Each rubber track of a 415 kg mower runs round a beam that holds the front idler, its tension spring and a rocking bogie. Design the beam's main member.

- Measure forward along the beam from the drive sprocket's axis. Sprocket teeth reach 157 mm.
- The spring pack is 48 mm across and goes inside. Its rear end rests at 194 mm and pushes backward with up to 7.1 kN. The stop must be removable.
- A collar that guides the idler is welded on at the front, at 614 mm.
- The idler's axis is at 828 mm and may carry half the machine's weight, 2.04 kN, doubled for shocks.
- The chassis flange is welded on top from 288 to 552 mm.
- Roller hubs swing up to 28.8 mm below the beam's axis.
- Mud and water; 600 a year.

The spring wants at least 48 mm inside and the rollers allow less than 57.6 mm outside. Round tube of 55 × 3 mm has a 49 mm bore and fits both, and it houses the spring as well as carrying the load.

The idler's load bends it most at the front end of the chassis flange: 4.08 kN × 276 mm = 1,126 N m on 6,044 mm³, or 186 MPa. S355 leaves room for that.

A 10 mm cross hole at 189 mm takes a pin that stops the spring pack and can be driven out. The pin presses on two 3 mm walls with 118 MPa, and 13 mm of tube remains behind the hole. The rear end stops at 171 mm, 14 mm clear of the teeth. The part is sawn to 443 mm and drilled through.

CAD program (CadQuery, mm):

```python
"""Track beam. The origin is on the sprocket's axis and x runs rearward, so the brief's forward distances are negative here; z is up."""

import cadquery as cq

BEAM_D, BEAM_WALL, BEAM_U = 55, 3, (-614, -171)
SLIDE_END = -566
SEAT_T = 6
SPRING_L = 360
SPRING_PIN_U = SLIDE_END + 2 * SEAT_T + SPRING_L + 5

spring_pin_hole = (
    cq.Workplane("XZ", origin=(SPRING_PIN_U, 0, 0))
    .circle(10 / 2)
    .extrude(BEAM_D, both=True)
)

beam = (
    cq.Workplane("YZ", origin=(BEAM_U[0], 0, 0))
    .circle(BEAM_D / 2)
    .circle(BEAM_D / 2 - BEAM_WALL)
    .extrude(BEAM_U[1] - BEAM_U[0])
    .cut(spring_pin_hole)
)

result = beam
```
